Where a 6.4 mm PVC-jacketed cable leaves a metal plug it must not kink; its tightest allowed bend is 32 mm. From the shell's rear face as datum, the end wall is 1.4 mm thick with an 8.4 mm round hole on the cable's axis, and behind it, 1.4 to 3.1 mm in, is a pocket 10.6 mm wide and 8.4 mm high. The shell is two halves that part through the axis and close round this part. A crimp further in carries the cable's pull, but if it slips this part should still hold 125 N. Outside there are 35 mm of length, and a release strap slopes towards the axis, 4.9 mm from it at 24 mm out and 4.5 mm at 35 mm. The plugs need 200,000 a year.

The part has to follow the cable's bend and grip its jacket, so it is soft PVC moulded directly on the jacket, to which it bonds.

Outside the shell it is 24 mm long and 9 mm across, a wall of 1.3 mm. The first 9 mm are solid and hold the cable straight at the wall. Then four rows of slots, 1 mm wide at 3.8 mm pitch, let it bend. Each row leaves two webs 3.6 mm wide, turned by 90 degrees from row to row, so it gives in every direction. All the slots draw straight out of a mould parted through the axis.

An 8.4 mm neck fills the hole, and a collar 10.4 mm wide and 1.5 mm thick sits in the pocket; being oval, it also stops the boot turning. The collar overlaps the wall by 16.8 mm², so 125 N would press on it with 7.4 MPa. That is high for soft PVC and must be tested.

The model, in CadQuery:

```python
"""Boot. Origin: on the cable's axis, at the shell's rear face."""

import cadquery as cq

CORNER_R = 0.5
END_WALL = 1.5
CABLE_D = 6.4
BOOT_D, BOOT_L = 9, 24
SLOT_X, SLOT_PITCH, SLOT_W, SLOTS, WEB_W = 9.4, 3.8, 1, 4, 3.6
NECK_D, COLLAR_W, COLLAR_L = 8.4, 10.4, 1.5

boot = cq.Workplane("YZ").circle(BOOT_D / 2).extrude(BOOT_L).faces(">X").edges().fillet(CORNER_R)

slot = (
    cq.Workplane("YZ")
    .rarray(WEB_W + BOOT_D, 1, 2, 1)
    .rect(BOOT_D, 2 * BOOT_D)
    .extrude(SLOT_W / 2, both=True)
)
for row in range(SLOTS):
    boot = boot.cut(
        slot.rotate((0, 0, 0), (1, 0, 0), 90 * row).translate((SLOT_X + row * SLOT_PITCH, 0, 0))
    )

# neck, and the collar that keeps the boot in the shell
neck = cq.Workplane("YZ").circle(NECK_D / 2).extrude(-END_WALL)
collar = cq.Workplane("YZ").workplane(offset=-END_WALL).slot2D(COLLAR_W, NECK_D).extrude(-COLLAR_L)
cable = cq.Workplane("YZ").circle(CABLE_D / 2).extrude(BOOT_L, both=True)

result = boot.union(neck).union(collar).cut(cable)
```
